At the rear of a robot a blue light band closes a gap between two levels. Radii are from the robot's vertical axis, heights from the lower floor of the gap.

The floor is ABS and ends at a radius of 227 mm. A steel deck lies 27 mm above it and is lowered on after this part is fitted. The wall round the gap is left open for 39.6 degrees to each side of dead astern. Behind the band goes a blue LED strip, 10 mm high, starting 5 mm up and reaching 37 degrees to each side; its front face is at a radius of 223.9 mm.

The band must glow evenly, be flush with the floor's edge and carry nothing. It is wiped with disinfectant. We need 600 a year, and it is too simple a piece to deserve a mould.

An arc of constant radius can be made from flat sheet. I laser-cut a strip of 3 mm opal blue acrylic and bend it hot over a round form, which costs one simple former and no mould. Cutting and bending leave stress in the acrylic, and alcohol in a disinfectant would craze it, so each bent strip is annealed at 80 °C for two hours and cooled slowly before it is glued.

The outer radius is 227 mm, flush with the floor. The inner face then lies at 224 mm. The band's foot, glued to the floor over 3 mm by 300 mm, holds it alone, so it needs no holes or tabs.

It spans 38 degrees to each side, about 300 mm along the curve. That leaves 1.6 degrees, some 6 mm, to the wall's opening at each end, so bending errors and heat growth don't matter. The height is 26.5 mm: the deck above clears it by 0.5 mm and never presses on the acrylic.

The brief puts the LEDs 0.1 mm behind the band and only 5 to 15 mm up. There they would show as dots, with 11.5 mm of dark band above them. So the acrylic is opal, and I ask the LED strip's designer to move the strip 25 mm behind the band, to a radius of 199 mm, with its middle 13 mm up, on an upright of its own that reaches 45 degrees to each side. A common strip of 60 LEDs per metre has one every 17 mm, closer than those 25 mm, so the dots blend. The band's upper edge, 13.5 mm above the LEDs, gets (25² / (25² + 13.5²))^1.5 = 68% of the light at its middle, and the lower edge 70%: a smooth fall, which the eye takes for even. The LEDs run on some 24 mm past the band's ends, so these stay bright too.

Bare LEDs would show through the 6 mm left at each end of the band. Once the band is glued, soft black EPDM foam, 8 mm wide before it is squeezed in, fills each of these gaps. It is glued to the wall only, so the band can still grow.

CAD program (CadQuery, mm):

```python
"""Rear light guide."""

import math

import cadquery as cq

WALL = 3
MID_DECK_Z = 261
BASE_TOP = 231
SLOT_R = 227
ON_SLOT = BASE_TOP + WALL
GUIDE_T = 3  # opal blue acrylic sheet
REAR_GUIDE_HALF = 38
REAR_GUIDE_H = MID_DECK_Z - ON_SLOT - 0.5
outer = SLOT_R
thickness = GUIDE_T
height = REAR_GUIDE_H
half = REAR_GUIDE_HALF

inner = outer - thickness
dx = math.sin(math.radians(half))
dy = -math.cos(math.radians(half))

result = (
    cq.Workplane("XY")
    .moveTo(-outer * dx, outer * dy)
    .threePointArc((0, -outer), (outer * dx, outer * dy))
    .lineTo(inner * dx, inner * dy)
    .threePointArc((0, -inner), (-inner * dx, inner * dy))
    .close()
    .extrude(height)
)
```
